- Carries the flux that links a central conductor at 800 A with a 160-turn, 5 A secondary in a measuring transformer.
- At rated burden the secondary must give 2.9 V at 50 Hz.
- Class 0.5 accuracy, so the exciting current must stay well under 1% of 800 A; yet the core must saturate below five times rated current, to protect the meter.
- The conductor is threaded through with the power off.
- Room left by the insulation and turns, centred on the conductor's axis: 82 mm inside diameter, 93 mm outside, 30 mm along the axis, where the two halves of the insulation seat on the core's faces.
- Closed in a dry case, −5 to +50 °C ambient.
- 20,000 a year.

The conductor can be threaded, so nothing forces a joint in the magnetic path. At this flux every 0.02 mm of air gap would cost about 7 A of the 800 A. I therefore wind a closed ring from 0.27 mm grain-oriented strip, which also keeps the flux along the grain. The end is spot welded, the ring is annealed to relieve the winding stress, then varnished.

The ring is 83 mm in the bore, 92 mm outside and 30 mm wide. At 95% fill its steel section is 4.5 × 30 × 0.95 = 128 mm². The flux density is 2.9 / (4.44 × 50 × 160 × 0.000128) = 0.64 T. Saturation near 1.9 T then comes at about three times rated current, safely below five. The accuracy itself has to be proved by test.

CAD program (build123d, mm):

```python
"""Core."""

from build123d import *

core_id = 83
core_od = 92
core_w = 30

with BuildPart() as part:
    with BuildSketch():
        Circle(core_od / 2)
        Circle(core_id / 2, mode=Mode.SUBTRACT)
    extrude(amount=core_w / 2, both=True)

result = part.part
```
